People work beside a chain drive under a turning table, and fingers must not reach the chain from the side (ISO 13857). Two of these parts together surround it.

- Datum: underside of a fixed base plate 15 mm thick. Its edge has a 76 mm radius about the motor shaft and a 210 mm radius about the table's axis, 334.8 mm apart, joined by straight tangents.
- On each side its edge has three tapped M5 holes at 7.5 mm height: 40 and 280 mm along the straight from the small arc, and 15° off the rear centreline on the large arc.
- The chain runs between 53.5 and 70.5 mm height, at least 10 mm inside the plate's edge.
- A turning disc covers it from above; its underside is at 73 mm and must not be touched.
- Removable for chain service without taking off the table.
- Mud and rain. 80 a year.

The base plate already has the shape the chain needs, so the guard is a strip laid round its edge. Splitting it at the two ends of the centreline lets each half come off sideways, under the table.

Each half is 2 mm mild steel, laser-cut with its holes. One end is rolled to 76 mm and the other to 210 mm, with a straight between. No tool has to be made for 80 a year.

The strip is 68 mm high. Set 1 mm above the plate's underside, it ends at 69 mm and leaves 4 mm to the turning disc. The chain's top edge stands 1.5 mm higher, but behind that slit. The halves stop short of each other by about 4 mm, which absorbs rolling errors and still keeps a finger out.

The three 5.5 mm holes are repeated along the other edge, 6.5 mm in. Turned over, the same part therefore fits the opposite side.

The model, in build123d:

```python
"""Table guard. One half of a rolled band round the chain, drawn about the pinion and the middle of its height; turned over, it is the other half."""

import math
from build123d import *

CHAIN_PITCH = 12.7
PINION_TEETH = 15
TABLE_TEETH = 95
TABLE_LINKS = 114
BAND_R, BAND_T, BAND_H, BAND_SEAM, BAND_EDGE = (76, 210), 2, 68, 0.5, 6.5  # guard round the table chain
BAND_SCREW_U = (40, 280)
BAND_SCREW_ANGLE = 15
CLEAR = {3: 3.2, 5: 5.5, 6: 6.6, 8: 9, 10: 11, 12: 13, 14: 15.5, 16: 17.5}
X, Y, Z = Vector(1, 0, 0), Vector(0, 1, 0), Vector(0, 0, 1)
LOW = (Align.CENTER, Align.CENTER, Align.MIN)
SIDES = {-1: "left", 1: "right"}


def polar(r, angle, centre=(0, 0)):
    return centre[0] + r * math.cos(math.radians(angle)), centre[1] + r * math.sin(math.radians(angle))


def turned_by(point, angle, centre=(0, 0)):
    return polar(point[1], angle + 90, polar(point[0], angle, centre))


def on(origin, z=Z, x=None):
    """A place with its z and x along these directions."""
    z = Vector(z)
    return Plane(origin, x_dir=x if x is not None else (Y if abs(z.X) > 0.9 else X), z_dir=z).location


def pitch_r(teeth):
    return CHAIN_PITCH / 2 / math.sin(math.pi / teeth)


def chain_path(teeth, links):
    """Centre distance from the pinion, the pins of the chain, and the angle of a tooth gap on each wheel."""
    r1, r2, centres = pitch_r(PINION_TEETH), pitch_r(teeth), links * CHAIN_PITCH / 2
    for _ in range(40):
        lean = math.degrees(math.asin((r1 - r2) / centres))
        run, wrap = centres * math.cos(math.radians(lean)) / CHAIN_PITCH, teeth * (0.5 - lean / 180)
        centres += (links - 2 * run - wrap - PINION_TEETH * (0.5 + lean / 180)) * CHAIN_PITCH / 2
    pins = []
    for k in range(links):
        if k < run:
            pins.append(polar(k * CHAIN_PITCH, -lean, polar(r1, 90 - lean)))
        elif k < run + wrap:
            pins.append(polar(r2, 90 - lean - (k - run) * 360 / teeth, (centres, 0)))
        elif k < 2 * run + wrap:
            pins.append(polar((k - run - wrap) * CHAIN_PITCH, 180 + lean, polar(r2, lean - 90, (centres, 0))))
        else:
            pins.append(polar(r1, lean - 90 - (k - 2 * run - wrap) * 360 / PINION_TEETH))
    return centres, pins, (90 - lean, 90 - lean - (math.ceil(run) - run) * 360 / teeth)


TABLE_CENTRES, TABLE_PINS, TABLE_PHASE = chain_path(TABLE_TEETH, TABLE_LINKS)
BAND_TURN = math.degrees(math.acos((BAND_R[0] - BAND_R[1]) / TABLE_CENTRES))


def outline(*corners, plane=Plane.XY):
    """A closed sketch through (x, y) or (x, y, corner radius)."""
    with BuildSketch(plane, mode=Mode.PRIVATE) as sketch:
        Polygon(*[c[:2] for c in corners], align=None)
        for x, y, radius in (c for c in corners if len(c) > 2):
            fillet(sketch.vertices().sort_by_distance((x, y))[0], radius)
    return sketch.sketch


def loop_round(r1, r2, centres):
    """The figure that a band makes round two wheels, at the origin and at x = centres."""
    turn = math.degrees(math.acos((r1 - r2) / centres))
    with BuildSketch(mode=Mode.PRIVATE) as sketch:
        with BuildLine():
            small = ThreePointArc(polar(r1, turn), (-r1, 0), polar(r1, -turn))
            large = ThreePointArc(polar(r2, turn, (centres, 0)), (centres + r2, 0), polar(r2, -turn, (centres, 0)))
            Line(small @ 0, large @ 0)
            Line(small @ 1, large @ 1)
        make_face()
    return sketch.sketch


def cut(sketch, reach=3000):
    extrude(sketch, reach, both=True, mode=Mode.SUBTRACT)


def rounds(points, d, length, place=Location(), mode=Mode.ADD):
    with Locations(*[place * Pos(x, y) for x, y in points]):
        Cylinder(d / 2, length, align=LOW, mode=mode)


def holes(points, d, depth=100, place=Location()):
    """Holes from the place's plane along its z."""
    rounds(points, d, depth, place, Mode.SUBTRACT)


def band_screws(s):
    """Where the screws of one half of the guard enter the base plate's edge, about the pinion; z points outward."""
    flank, back = s * BAND_TURN, s * BAND_SCREW_ANGLE
    places = [(turned_by((BAND_R[0], -s * u), flank), flank) for u in BAND_SCREW_U] + [(polar(BAND_R[1], back, (TABLE_CENTRES, 0)), back)]
    return [on(Vector(point), Vector(polar(1, angle)), Z) for point, angle in places]


r1, r2 = BAND_R
with BuildPart() as guard:
    extrude(loop_round(r1 + BAND_T, r2 + BAND_T, TABLE_CENTRES), BAND_H / 2, both=True)
    cut(loop_round(r1, r2, TABLE_CENTRES))
    cut(outline((0, 0), polar(2 * r1, 180 + 3 * BAND_SEAM), (-2 * r1, 2 * r2), (TABLE_CENTRES + 2 * r2, 2 * r2), polar(2 * r2, -BAND_SEAM, (TABLE_CENTRES, 0)), (TABLE_CENTRES, 0)))
    for screw in band_screws(-1):
        holes([(k * (BAND_H / 2 - BAND_EDGE), 0) for k in SIDES], CLEAR[5], 3 * BAND_T, screw * Pos(0, 0, -BAND_T))

result = guard.part
```
